A cast-iron hand lever turns on this bolt, at the back of a potato cutter.

- Two cast-iron lugs, each 10 mm thick, stand with their inner faces 100 mm apart. One has a 13 mm bore and the other a 10.2 mm bore.
- The lever's hub between them is 99.2 mm long with a 13 mm bore. It must stay free to turn after tightening.
- An M10 nut, 8.4 mm high, goes on outside the lug with the smaller bore.
- The lugs are brittle and must not be drawn toward each other.
- Load: 1,330 N across the bolt, from the hub into both lugs.
- The joint is greased, gets wet and is washed often.
- 20,000 a year.

An ordinary bolt would pull both lugs onto the hub, lock the lever and strain the iron. I make a shoulder bolt instead. Its plain body is 110.5 mm long, 0.5 mm more than the gap plus the larger-bored lug. The nut then clamps only the other lug, against the shoulder, and the head stands clear of its own.

The body is 12.8 mm in diameter, for 0.2 mm of play in the hub. The 1,330 N splits between the lugs, and 665 N over the 64 mm² of the reduced end is only about 10 MPa in shear. The step down to M10 leaves a ring 1.3 mm wide to bear on the lug.

The M10 end is 21 mm long, enough for the lug and nut with 2.6 mm over. Its first 2.5 mm is left plain for the thread's run-out.

Cold heading in 304 stainless forms the 18 mm hexagon head and the reduced end, and the thread is rolled.

The part in OpenSCAD (millimetres):

```openscad
// Pivot bolt. A shoulder bolt: the hub turns on its plain body. z = 0 is the shoulder, and the head lies toward -z.

$fn = 96;

TIP = 0.6;  // chamfer on the end of a screw
HEX_RIM = 0.58;  // radius of a hexagon's blank, per mm across flats
HEX_BEVEL = 0.075;  // chamfer of a hexagon's blank, per mm across flats
LUG_X = 55;
LUG_T = 10;
PIVOT_BORE = 13;
PIVOT_THREAD = 10;
LUG_GAP = 2 * LUG_X - LUG_T;
PIVOT_D = PIVOT_BORE - 0.2;
PIVOT_L = LUG_GAP + LUG_T + 0.5;  // the nut draws the bolt's shoulder against one lug only
PIVOT_HEAD = [18, 7.5];  // across flats, height
PIVOT_TAIL = 21;
PIVOT_BLANK_D = 9.03;  // M10, rolled on a blank of the pitch diameter
PIVOT_RUN_OUT = 2.5;

module hexagon(flats, height) {
    rim = flats * HEX_RIM;
    bevel = flats * HEX_BEVEL;
    intersection() {
        cylinder(h = height, d = flats / cos(30), $fn = 6);
        rotate_extrude()
            polygon([
                [0, 0],
                [rim - bevel, 0],
                [rim, bevel],
                [rim, height - bevel],
                [rim - bevel, height],
                [0, height]
            ]);
    }
}

module shank() {
    root = -PIVOT_L - PIVOT_HEAD[1] / 2;  // sunk into the head
    rotate_extrude()
        polygon([
            [0, root],
            [PIVOT_D / 2, root],
            [PIVOT_D / 2, 0],
            [PIVOT_BLANK_D / 2, 0],
            [PIVOT_BLANK_D / 2, PIVOT_RUN_OUT],
            [PIVOT_THREAD / 2, PIVOT_RUN_OUT],
            [PIVOT_THREAD / 2, PIVOT_TAIL - 2 * TIP],
            [PIVOT_THREAD / 2 - 2 * TIP, PIVOT_TAIL],
            [0, PIVOT_TAIL]
        ]);
}

module bolt() {
    union() {
        translate([0, 0, -PIVOT_L - PIVOT_HEAD[1]])
            hexagon(PIVOT_HEAD[0], PIVOT_HEAD[1]);
        shank();
    }
}

bolt();
```
